A cable chain follows the saw's travelling bridge, and its moving end needs something to hang from.

Datum: the chain's centre line, y = 0; x runs along the travel.

- The chain's end bracket lies underneath and takes two M6 screws from below, at y ±100, x 30.
- Support comes from an upright steel plate on the bridge, 8 mm thick. Its lower edge stands on your piece from y -90.5 to -82.5, over x 0 to 60.
- The bed's panel screws reach y -122 and stand still while the bridge passes.
- Load: chain and cables hang and tug with up to 200 N at y = 0, reversing with every stroke.

Keep it simple; there is one in each saw, so 20 a year.

This is a short cantilever. The load hangs about 87 mm from the upright plate, so 200 N gives 17 N·m at the weld. A flat 60 mm wide and 8 thick has a section modulus of 640 mm³, which makes 27 MPa, low enough for a weld that reverses all day.

Eight millimetres also gives the M6 screws more than their own diameter of thread. They go in from below, and no nuts have to be held above the chain.

The plate is 220 mm long, which leaves 10 mm beyond each screw and 12 mm to the panel screws that it passes. Its 60 mm width matches the upright's edge, so the seam runs the full width on both sides.

It is laser-cut from S235, which welds to the upright; the two holes are then tapped.

The model, in CadQuery:

```python
"""Tow plate. The cable chain's moving end is screwed under it.

Drawn from the middle of the bridge: the brief's x = 0, y = 0 lies at x 420, y 977.5 here, and z = 0 is the plate's top, where the upright stands.
"""

import cadquery as cq

BED = (4300, 1700)
BED_CHAIN = (-50, 1170, 420)
TROUGH_SPACER = 8
BED_TROUGH_W = 239
BED_CHAIN_Y = (BED[1] + BED_TROUGH_W) / 2 + TROUGH_SPACER
TOW = (60, 220, 8)

# Metric threads at their major diameter
tow = (
    cq.Workplane("XY", origin=(BED_CHAIN[2] + TOW[0] / 2, BED_CHAIN_Y, 0))
    .rect(TOW[0], TOW[1])
    .extrude(-TOW[2])
    .pushPoints([(0, -(TOW[1] / 2 - 10)), (0, TOW[1] / 2 - 10)])
    .hole(6)
)

result = tow
```
